Each of the 21 pockets on a tool changer's drum needs a fork, 10,500 a year in all, that holds one CAT40 tool of up to 6.8 kg and lets it in and out sideways without air or power. From the tool's axis and the middle of its V-groove, the flange is 63.55 mm across, the 60° groove 56.25 mm at its root, and the drive slot takes a 15.9 mm key to within 25.4 mm of the axis; a steel disc to stand on lies 10 mm below and begins 35 mm behind the axis, the drum's centre is 275 mm behind, and the spindle's own key comes down to 3 mm above the groove's middle. A 5 mm wire spring on the disc squeezes the arms, tools may arrive turned by 5°, braking pulls them toward the mouth with an estimated 54 N, and coolant and chips get in.

The arms must spring open for every tool, and 10,500 a year pay for a mould, so I choose PA6-GF30. Plastic relaxes under constant load, so the steel spring supplies the grip; its wire gets 5.1 mm of height under the arms.

Two noses leave a mouth of 52.6 mm. They bear 16° past the tool's middle and press it back on two seats. Noses and seats are V-ribs that touch the groove's flanks, 0.3 mm clear of its root, so they also carry the weight. The mould parts on the ribs' crest and needs no slides there.

The key's tip is 2.5 mm narrower on each side, to turn a tool into line. A 22 mm notch above it leaves 2 mm under the spindle's key.

The back is 55 mm wide, which leaves little more than 1 mm to the next fork. It is cored to walls of about 2 mm. Two 6 mm pegs locate it, and 10 mm holes take steel sleeves, so the screws don't squeeze plastic.

CAD program (build123d, mm):

```python
"""Tool fork. About the tool's axis, open toward +x; z = 0 is the disc's upper face, 10 below the middle of the V-groove. The noses of two sprung arms press a CAT40 flange on the saddle's two seats, and a key lies in the drive slot."""

from itertools import product as pairings
from math import asin, atan2, cos, degrees, dist, radians, sin, tan
from build123d import *

def polar(radius, angle, centre=(0, 0)):
    return (centre[0] + radius * cos(radians(angle)), centre[1] + radius * sin(radians(angle)))


def along(origin, angle, u, v):
    """The point u along a direction and v to its left."""
    return polar(v, angle + 90, polar(u, angle, origin))


def heading(a, b):
    return degrees(atan2(b[1] - a[1], b[0] - a[0]))


def circle_of(radius, count, start=0, centre=(0, 0)):
    return [polar(radius, start + k * 360 / count, centre) for k in range(count)]


DRAFT = 1
FORK_HEIGHT = 20
FORK_WALL = 4.5
FLANGE_D, GROOVE_ROOT_D, GROOVE_LAND, GROOVE_ANGLE = 63.55, 56.25, 3.75, 60  # CAT40 holder: V-flange and its groove
KEY_WIDTH, KEY_REACH = 15.9, 25.4  # CAT40 drive slot
FORK_GRIP, NOSE_ANGLE, NOSE_R = 0.7, 16, 8  # the noses bear so many degrees past the holder's middle
FORK_SCREWS, FORK_PEGS, PEG_D = [(-77, 0), (-47, 0)], [(-40, -11), (-40, 11)], 6  # from the tool's axis
MOULD_DRAFT = 0.75
CUT = Mode.SUBTRACT


def outline(points, corner=0):
    with BuildSketch(mode=Mode.PRIVATE) as sketch:
        with BuildLine():
            if corner:
                FilletPolyline(*points, radius=corner, close=True)
            else:
                Polyline(*points, close=True)
        make_face()
    return sketch.sketch


def tangent(point, centre, radius, side):
    """Where a line from the point touches the circle: side 1 passes it on the left."""
    turn = degrees(asin(radius / dist(point, centre)))
    return polar(radius, heading(point, centre) + side * (turn + 90), centre)


def lug(centre, radius, points):
    """An outline that runs from the last point round the circle to the first; the points run anticlockwise."""
    start, end = tangent(points[-1], centre, radius, -1), tangent(points[0], centre, radius, 1)
    sweep = (heading(centre, end) - heading(centre, start)) % 360
    with BuildSketch(mode=Mode.PRIVATE) as sketch:
        with BuildLine():
            Polyline(end, *points, start)
            ThreePointArc(start, polar(radius, heading(centre, start) + sweep / 2, centre), end)
        make_face()
    return sketch.sketch


def creases(part):
    """Each sharp edge, with the normals of its two faces."""
    normals = {}
    for face in part.faces():
        for edge in face.edges():
            normals.setdefault(edge, []).append(face.normal_at(edge @ 0.5))
    return {edge: pair for edge, pair in normals.items() if len(pair) == 2 and pair[0].get_angle(pair[1]) > 5}


def roots(part):
    """The sharp inside corners."""
    return [edge for edge, (a, b) in creases(part).items() if part.is_inside(edge @ 0.5 + (a - b).normalized() * 0.2)]


def drawn(sketch, wide, *ends, mode=Mode.ADD, plane=Plane.XY, edge=0, floor=0, angle=DRAFT):
    """A cast shape, widest at one level and drafted toward each end. edge rounds all its edges, floor only those at its ends."""
    with BuildPart(mode=Mode.PRIVATE) as body:
        for face, end in pairings((Sketch() + sketch).faces(), ends):
            with BuildPart() as half:
                extrude(face, amount=abs(end - wide), dir=(0, 0, end - wide))
                draft([wall for wall in half.faces() if abs(wall.normal_at().Z) < 0.01], Plane.XY if end > wide else Plane.YX, angle)
                if floor:
                    fillet(half.edges().group_by(Axis.Z)[-1 if end > wide else 0], floor)
        if edge:
            fillet(list(creases(body.part)), edge)
    add(body.part.moved(plane.offset(wide).location), mode=mode)


def rectangle(x, y, corner=0):
    return outline([(x[0], y[0]), (x[1], y[0]), (x[1], y[1]), (x[0], y[1])], corner)


def disc(centre, d):
    with BuildSketch(mode=Mode.PRIVATE) as sketch:
        with Locations(centre):
            Circle(d / 2)
    return sketch.sketch


def rounded(shape, radius):
    """The outline with its corners rounded."""
    with BuildSketch(mode=Mode.PRIVATE) as sketch:
        add(shape)
        ways = {}
        for edge in sketch.edges():
            for t in (0, 1):
                ways.setdefault(min(sketch.vertices(), key=lambda corner: dist(corner, edge @ t)), []).append(edge % t)
        fillet([corner for corner, (a, b) in ways.items() if a.cross(b).length > 0.01], radius)
    return sketch.sketch


FORK_BACK, FORK_HALF, FORK_SEAT_R = -88, 27.5, FLANGE_D / 2 + 0.9
ARM_ROOT, ARM_ROOT_R, NECK_HALF, NECK_R = (-58.5, 26.3), 3.5, 10.5, 8  # the gap between arm and saddle ends in two radii
SADDLE_HORN = (-21, 26.2)  # the spring's legs rest on the horns while the fork is empty, so that the arms take no set
CROSS_WALL, BACK_RIB = (-66, -62), 10.5  # x; y of a rib on each side of the rear screw
ARM_END, FORK_LEAD = 65, (13, 22)  # the angle at which an arm leaves the flange; its lead-in's length and angle
RIB_PLAY, RIB_FLANK, SEAT_ANGLES = 0.3, 1.2, (140, 156)  # noses and seats bear on the groove's flanks, clear of its root
RIB_R, RIB_LAND = GROOVE_ROOT_D / 2 + RIB_PLAY, GROOVE_LAND + 2 * RIB_PLAY * tan(radians(GROOVE_ANGLE / 2))
KEY_CHEEK, KEY_LEAD = 4.5, (2.5, 35)  # the lead-in's width and angle: it turns a holder that comes up to 5 degrees off
FORK_PARTING, FORK_SIDE, FORK_FLOOR, PEG_LENGTH = FORK_HEIGHT / 2, 2.2, 3, 5
FORK_TIP, FORK_BLEND, FORK_CORNER, FORK_EDGE = 3.5, 1.5, 1, 0.6  # an arm thins to FORK_TIP behind its nose
DOG_ROOM = (22, FORK_PARTING + 1)  # width and floor of the notch for the CAT40 spindle's drive key, which ends 2.1 above it
LIMITER_D = 10
ARM_INSIDE = [ARM_ROOT, tangent(ARM_ROOT, (0, 0), FORK_SEAT_R, 1)]
ARM_OUTSIDE = [(FORK_BACK, FORK_HALF), tangent((FORK_BACK, FORK_HALF), (0, 0), FORK_SEAT_R + FORK_WALL, 1)]
SLIT_FLOOR = polar(ARM_ROOT_R, 180, along(ARM_ROOT, heading(*ARM_INSIDE), 0, -ARM_ROOT_R))
SLIT_END, SLIT_MOUTH = (SLIT_FLOOR[0] + NECK_R, NECK_HALF + NECK_R), tangent(SADDLE_HORN, (0, 0), FORK_SEAT_R, -1)
SADDLE_SIDE = [tangent(SADDLE_HORN, SLIT_END, NECK_R, 1), SADDLE_HORN]
NOSE = along(polar(RIB_R + NOSE_R, 90 - NOSE_ANGLE), 0, 0, -FORK_GRIP)  # its centre, with the fork empty
NOSE_RIM, NOSE_ROOT, NOSE_START, NOSE_SWEEP = 3, 0.7, 20, 170  # it is a rim round a thinner web
SPRING_WIRE = 5
SPRING_BOW_R = 14.5
SPRING_BEND_R = 10
SPRING_END = 7
SPRING_LEG, SPRING_FINGER = (45, 26), (15, 9)  # length and angle
SPRING_ROOM, SPRING_PAD = SPRING_WIRE + 0.1, (14, 3)  # the height under the fork's neck and arms; length and height of the web that a finger bears on
SADDLE_HEEL_R, SADDLE_SOLE = 11, [(FLANGE_D, 26), (-32, 26)]  # the saddle stands on the disc within that radius of the front screw, and within those corners
SPRING_BACK = FORK_SCREWS[1][0] - SPRING_BOW_R - SPRING_WIRE / 2


def beside(line, x, left):
    """The point at that x, so far to the left of a line."""
    angle = radians(heading(*line))
    return (x, line[0][1] + (x - line[0][0]) * tan(angle) + left / cos(angle))


def mirrored(points):
    return [(x, -y) for x, y in points[::-1]]


def spring_line():
    """One half of the wire's middle line, from the crown of its bow."""
    (leg, leg_angle), (finger, finger_angle) = SPRING_LEG, SPRING_FINGER
    with BuildLine(mode=Mode.PRIVATE) as line:
        bow = JernArc(polar(SPRING_BOW_R, 180, FORK_SCREWS[1]), (0, 1), SPRING_BOW_R, leg_angle - 90)
        side = PolarLine(bow @ 1, leg, leg_angle)
        elbow = JernArc(side @ 1, side % 1, SPRING_BOW_R, finger_angle - leg_angle)
        reach = PolarLine(elbow @ 1, finger, finger_angle)
        rise = TangentArc(reach @ 1, reach @ 1 + (reach % 1 + (0, 0, 1)) * SPRING_BEND_R, tangent=reach % 1)
        Line(rise @ 1, rise @ 1 + (0, 0, SPRING_END))
    return Wire(line.edges()).translate((0, 0, SPRING_WIRE / 2))


def fork_plan():
    """Back, saddle, two arms with their lead-ins, and the two cheeks that make the key."""
    crest, knee = polar(FORK_SEAT_R, ARM_END), polar(FORK_SEAT_R + FORK_TIP, ARM_END)
    tip, neck = polar(*FORK_LEAD, crest), polar(NECK_R, 180, SLIT_END)
    with BuildSketch(mode=Mode.PRIVATE) as plan:
        with BuildLine():
            Polyline((FORK_BACK, 0), *ARM_OUTSIDE)
            TangentArc(ARM_OUTSIDE[1], knee, tangent=polar(1, heading(*ARM_OUTSIDE)))
            Polyline(knee, polar(FORK_TIP, 90 + FORK_LEAD[1], tip), tip, crest)
            RadiusArc(crest, ARM_INSIDE[1], -FORK_SEAT_R)
            Line(*ARM_INSIDE)
            TangentArc(ARM_ROOT, SLIT_FLOOR, tangent=polar(-1, heading(*ARM_INSIDE)))
            Line(SLIT_FLOOR, neck)
            TangentArc(neck, SADDLE_SIDE[0], tangent=(0, -1))
            Polyline(*SADDLE_SIDE, SLIT_MOUTH)
            RadiusArc(SLIT_MOUTH, (-FORK_SEAT_R, 0), -FORK_SEAT_R)
            mirror(about=Plane.XZ)
        make_face()
    (lead, angle), outer, inner = KEY_LEAD, KEY_WIDTH / 2, KEY_WIDTH / 2 - KEY_CHEEK
    cheek = [(-FORK_SEAT_R, inner), (-KEY_REACH, inner), (-KEY_REACH, outer - lead), (-KEY_REACH - lead / tan(radians(angle)), outer), (-FORK_SEAT_R, outer)]
    return rounded([plan.sketch, outline(cheek), outline(mirrored(cheek))], FORK_CORNER)


def fork_hollows(wall):
    """The plans of the saddle's hollow and of the one behind it, so far inside the fork's faces; a cross wall ties the arms' roots."""
    more = FORK_SIDE - wall
    saddle = [beside(SADDLE_SIDE, -KEY_REACH, -wall), along(SADDLE_SIDE[0], heading(*SADDLE_SIDE), 0, -wall), (CROSS_WALL[1] - more, SLIT_END[1])]
    walls = [disc((0, 0), 2 * (FORK_SEAT_R + wall)), *[disc(end, 2 * (NECK_R + wall)) for end in (SLIT_END, *mirrored([SLIT_END]))]]
    back = [beside(ARM_OUTSIDE, x, -wall) for x in (CROSS_WALL[0] + more, FORK_BACK + wall)]
    ribs = [rectangle((FORK_BACK, 0), (y - wall / 2, y + wall / 2)) for y in (BACK_RIB, -BACK_RIB)]
    return [outline([*saddle, *mirrored(saddle)]) - walls, outline([*back, *mirrored(back)]) - ribs]


def spring_room():
    """All of the fork's underside ahead of its back, but for the saddle."""
    return rectangle((SPRING_BACK, FLANGE_D), (-FLANGE_D, FLANGE_D)) - lug(FORK_SCREWS[1], SADDLE_HEEL_R, [*mirrored(SADDLE_SOLE), *SADDLE_SOLE])


def v_rib(centre, crest, foot, start, turn):
    """The upper half of a rib that fits the V groove, so many degrees about a centre; crest and foot are radii."""
    way, land = 1 if foot > crest else -1, RIB_LAND / 2
    top = land + RIB_FLANK * tan(radians(GROOVE_ANGLE / 2))
    section = outline([(foot, 0), (crest, 0), (crest + way * land * tan(radians(MOULD_DRAFT)), land), (crest + way * RIB_FLANK, top), (foot, top)])
    revolve(Plane((*centre, FORK_PARTING), polar(1, start), polar(1, start - 90)) * section, Axis((*centre, 0), (0, 0, 1)), turn)


(room, sill), (pad, pad_height), cored = DOG_ROOM, SPRING_PAD, {"mode": CUT, "angle": MOULD_DRAFT}
x, y, _ = spring_line().intersect(Plane.XY.offset(FORK_PARTING - pad_height / 2)).vertex()
seat = [*[polar(FLANGE_D, angle) for angle in SEAT_ANGLES], *[polar(RIB_R / 2, angle) for angle in SEAT_ANGLES[::-1]]]
web = [(x - pad / 2, y - SPRING_WIRE / 2), *circle_of(NOSE_R - NOSE_RIM / 2, 6, 180 - NOSE_START, NOSE)[:4], (x + pad / 2, y - SPRING_WIRE / 2)]
with BuildPart() as fork:
    v_rib((0, 0), RIB_R, FORK_SEAT_R + FORK_SIDE / 2, 90, 180)
    drawn([outline(seat), outline(mirrored(seat))], FORK_PARTING, FORK_HEIGHT, mode=Mode.INTERSECT, angle=MOULD_DRAFT)
    for side, start in ((1, -NOSE_START - NOSE_SWEEP), (-1, NOSE_START)):
        v_rib((NOSE[0], side * NOSE[1]), NOSE_R, NOSE_R - NOSE_RIM, start, NOSE_SWEEP)
    drawn(fork_plan(), FORK_PARTING, FORK_HEIGHT, floor=FORK_EDGE, angle=MOULD_DRAFT)
    fillet([edge for edge in roots(fork.part) if edge.center().X > 0], NOSE_ROOT)
    drawn([outline(web), outline(mirrored(web))], FORK_PARTING, FORK_PARTING + pad_height / 2, angle=MOULD_DRAFT)
    mirror(about=Plane.XY.offset(FORK_PARTING))
    # Back and saddle are cored out from above, round the screws' seats; arms and neck stand clear over the spring; two hollow pegs set the fork on the disc
    drawn(rounded(fork_hollows(FORK_SIDE), FORK_CORNER), FORK_HEIGHT, FORK_FLOOR, floor=FORK_EDGE, **cored)
    drawn(spring_room(), 0, SPRING_ROOM, floor=FORK_EDGE, **cored)
    drawn(rectangle((-FLANGE_D / 2 - 10, 0), (-room / 2, room / 2)), FORK_HEIGHT, sill, floor=FORK_BLEND, **cored)
    drawn([disc(screw, LIMITER_D) for screw in FORK_SCREWS], FORK_FLOOR, 0, **cored)
    drawn([disc(peg, PEG_D) for peg in FORK_PEGS], 0, -PEG_LENGTH, floor=FORK_EDGE, angle=MOULD_DRAFT)
    drawn([disc(peg, 2.8) for peg in FORK_PEGS], FORK_FLOOR, -2, floor=FORK_EDGE, **cored)

result = fork.part
```
